This floor carries a manipulator and its hydraulics in a skid under an underwater vehicle. Twelve a year.

x runs from the centre line, port positive; y from the skid's front; heights from its base.
- Side panels, 1400 mm long: inner faces at x ±455, with M8 screws at y 60, 200, 520, 980 and 1320, height 22.
- M8 fixings (x; y):
  - arm −364, −330; 30, 128
  - arm rest 112.5; 40, 140
  - valve pack −353, −283; 435, 525
  - pump 0; 729, 751, 949, 971
  - oil bottle 0; 1279, 1301
  - floats 44, 314; 326, 510
- Six push-in cable tie mounts, each in a 7 mm hole, are at (−125, 900), (−230, 885), (−155, 540), (−412, 215), (−140, 228) and (−110, 270).
- A 10 mm plate under the arm, from x −453 to −105 and y 20 to 320, spreads its 90 N m; its four M8 screws are at (−435, 290), (−235, 300), (−125, 304) and (−125, 36).
- Two 250 mm propellers above (±298, 700) blow through.
- A sonar at (−303, 209), height 258, looks down from 15 degrees outboard to 25 inboard.
- Nothing may project below the base. Sea water; weight in water matters.

Weight in water points to polypropylene: at 905 kg/m³ the floor floats. It is routed from 20 mm sheet, with its underside 12 mm above the base, so that nuts and screw heads have room. The nuts of pump, bottle and floats are also let in by 5 mm.

Screws into the edge of this plastic would pull out. Each side screw runs instead into a steel barrel nut, 25 mm in from the edge. The nut's hole stops 2 mm short of the underside. That ledge holds the nut level with its screw, and a 9 mm hole through it drains the pocket and lets a pin push the nut out. At (−430, 60) and (−430, 200) a plain plate under the arm would cover this hole, hold water in the pocket and shut out the pin, so the plate's designer is asked for a 9 mm hole right through it at both places, in line with the floor's.

Two 270 mm holes clear the propellers' wash and leave a 22 mm rim at each side. The sonar's slot runs from x −392 to −164, wide enough for the fan at the underside of the plate below. Two more openings aft, 250 × 370 mm, let water through as the vehicle rises and sinks.

CAD program (CadQuery, mm):

```python
"""Skid floor."""

import math
import cadquery as cq

SIDES = (1, -1)  # port, starboard
CLEAR = {3: 3.4, 4: 4.5, 5: 5.5, 6: 6.6, 8: 9, 10: 11, 12: 13, 16: 17}  # ISO 273

VERTICAL_X = 298
SADDLE_BOLT = 11
HALF_WIDE = 480
LENGTH = 1400
PLATE_T = 25
DECK_T = 20
INSIDE_X, MID_Y = HALF_WIDE - PLATE_T, LENGTH // 2
FLOOR_Z = 12
FLOOR_BOLTS_Y = (60, 200, 520, 980, 1320)
BARREL_IN, BARREL_D, BARREL_LONG, EDGE_HOLE = 25, 16, 18, 50  # in a deck, a barrel nut stands on a ledge at the height of its bolt
WASH_D = 270
NUT_SINK = 5
PROFILER_X = -303
PROFILER_Y = 209
PROFILER_Z = 322
SOUND_Z, SOUND_FAN, SOUND_HALF = PROFILER_Z - 64, (-15, 25), (20, 28)
SLEW_X = -388
ARM_Y = -52
BASE_HOLES = [(x, y) for x in (24, 58) for y in (82, 180)]
BASE_BOLTS = [(SLEW_X + x, ARM_Y + y) for x, y in BASE_HOLES]
BACKING_T = 10
BACKING_BOLTS = [(-435, 290), (-235, 300), (-125, 304), (-125, 36)]
REST_X = 100
REST_BOLTS_Y = (40, 140)
REST_BOLTS = [(REST_X + PLATE_T / 2, y) for y in REST_BOLTS_Y]
PACK = (-318, 335)
PACK_FEET = [(s * 35, y) for s in SIDES for y in (100, 190)]
MANIFOLD_FEET = [(PACK[0] + x, PACK[1] + y) for x, y in PACK_FEET]
PUMP_SEATS = (740, 960)
SKID_OIL_SEAT = 1290
SKID_FLOAT_PITCH = 92
SKID_FLOATS = [(44, 418), (314, 418)]
SKID_FLOAT_RODS = [(x, y + s * SKID_FLOAT_PITCH) for x, y in SKID_FLOATS for s in SIDES]
MOUNT_HOLE = 7
FLOOR_MOUNTS = {"valve pack": (-125, 900, -90), "valve oil": (-230, 885, 55), "supply": (-155, 540, 90), "arm slew": (-412, 215, -90),
                "upper hoses": (-140, 228, -40), "lower hoses": (-110, 270, -25)}


def window(x0, x1, y0, y1, radius):
    """A round-cornered cutter through the floor."""
    return (
        cq.Workplane("XY", origin=((x0 + x1) / 2, (y0 + y1) / 2, FLOOR_Z))
        .box(abs(x1 - x0), abs(y1 - y0), DECK_T, centered=(True, True, False))
        .edges("|Z")
        .fillet(radius)
    )


def saddle_holes(*seats):
    return [(0, y + s * SADDLE_BOLT) for y in seats for s in SIDES]


def sound_slot(z):
    """Clears the profiler's fan at the height z."""
    x0, x1 = (round(PROFILER_X + (SOUND_Z - z) * math.tan(math.radians(a)) + math.copysign(SOUND_HALF[0], a)) for a in SOUND_FAN)
    return window(x0, x1, PROFILER_Y - SOUND_HALF[1], PROFILER_Y + SOUND_HALF[1], 20)


with_nuts = SKID_FLOAT_RODS + saddle_holes(*PUMP_SEATS, SKID_OIL_SEAT)
bolts = with_nuts + MANIFOLD_FEET + BASE_BOLTS + BACKING_BOLTS + REST_BOLTS
barrels = [(s * (INSIDE_X - BARREL_IN), y) for s in SIDES for y in FLOOR_BOLTS_Y]

p = (
    cq.Workplane("XY", origin=(0, MID_Y, FLOOR_Z))
    .box(2 * INSIDE_X, LENGTH - 2 * 15, DECK_T, centered=(True, True, False))
    .faces(">Z")
    .workplane(origin=(0, 0, 0))
    .pushPoints([(s * VERTICAL_X, MID_Y) for s in SIDES])
    .hole(WASH_D)
    .pushPoints(bolts)
    .hole(CLEAR[8])
    .pushPoints([(x, y) for x, y, _ in FLOOR_MOUNTS.values()])
    .hole(MOUNT_HOLE)
    .pushPoints(barrels)
    .hole(BARREL_D, BARREL_LONG)
    .pushPoints(barrels)
    .hole(CLEAR[8])  # drains it, and lets a pin push the nut out
)

p = p.cut(sound_slot(FLOOR_Z - BACKING_T))
for s in SIDES:
    p = p.cut(window(s * 150, s * 400, 930, 1300, 50))

nuts = cq.Workplane("XY", origin=(0, 0, FLOOR_Z)).pushPoints(with_nuts).circle(20 / 2).extrude(NUT_SINK)
p = p.cut(nuts)

for s in SIDES:
    edge_holes = (
        cq.Workplane("YZ", origin=(s * INSIDE_X, 0, FLOOR_Z + DECK_T / 2))
        .pushPoints([(y, 0) for y in FLOOR_BOLTS_Y])
        .circle(CLEAR[8] / 2)
        .extrude(-s * EDGE_HOLE)
    )
    p = p.cut(edge_holes)

result = p
```
